Between the piston of a 20-tonne bottle jack and the threaded sleeve at its top goes a ram that carries up to 207 kN in compression, the force at which the safety valve opens. With the jack closed, and heights taken from its sole, the piston's shoulder is at 41 mm with a 36.04 mm spigot 18 mm long above it, and the sleeve's shoulder is at 204 with a 36.04 mm spigot 28 mm long below it; a 32 mm long cross pin on the extension screw turns and travels inside the ram between 147 and 176. The ram slides 150 mm through a 48 mm guide and an O-ring of 47.5 x 3 that is pushed on over its top end, and it stands out in damp garage air when extended; 3,000 a year.

The two shoulders fix the length at 163 mm, and the cross pin calls for a hollow ram. It is made from drawn 42CrMo4 tube whose 34.1 mm bore stays as it is and clears the pin by 1 mm a side.

Each end is bored to 36 mm, 1 mm deeper than its spigot, so the 0.04 mm press fit closes until the shoulder sits on the ram's end. The force passes through these end faces, not through the fits. Between their chamfers they bear 207,000 / (π/4 × (46.85² − 37.2²)) = 325 MPa. The quenched and tempered tube yields at 900.

The outside is ground to 47.85 mm, then hard-chromed against rust and seal wear. The 0.15 mm left in the guide allows for the chrome and the slight swelling from press fits and load, together up to 0.1 mm.

The top edge tapers by 0.5 mm over 1.5 mm, which leads the ram into the O-ring without cutting it.

The part in build123d (millimetres):

```python
"""Ram. A ground tube, bored at each end for a spigot; the upper end leads into the cap's O-ring."""

from build123d import *

FLOOR_Z = 16
RAM_D = 48
RAM_TOP = 204
RAM_BORE = 34.1
RAM_SEAT_D = 36
SLEEVE_Z = 176
RAM_PLAY = 0.15  # chrome, press fits and load swell the ram by up to 0.1
PISTON_LIP_H = 3
PISTON_LAND_H = 12
SPIGOT_L = 18
SEAL_H = 8
BACKUP_H = 2
SEAL_Z = FLOOR_Z + PISTON_LIP_H
PISTON_TOP = SEAL_Z + SEAL_H + BACKUP_H + PISTON_LAND_H


def half_section(*outline):
    """The half section of a round piece, corner by corner: radius, z and, if the corner is rounded, its fillet."""
    with BuildSketch(Plane.XZ) as section:
        Polygon(*(corner[:2] for corner in outline), align=None)
        for r, z, size in (corner for corner in outline if len(corner) == 3):
            fillet(section.vertices().sort_by_distance((r, z))[0], size)
    return section.sketch


bore, seat, outer = RAM_BORE / 2, RAM_SEAT_D / 2, (RAM_D - RAM_PLAY) / 2
low, high = PISTON_TOP + SPIGOT_L + 1, SLEEVE_Z - 1
with BuildPart() as ram:
    revolve(half_section((seat + 0.6, PISTON_TOP), (outer - 0.5, PISTON_TOP), (outer, PISTON_TOP + 0.5), (outer, RAM_TOP - 1.5),
                         (outer - 0.5, RAM_TOP), (seat + 0.6, RAM_TOP), (seat, RAM_TOP - 1.5), (seat, high), (bore, high - 2),
                         (bore, low + 2), (seat, low), (seat, PISTON_TOP + 1.5)), Axis.Z)

result = ram.part
```
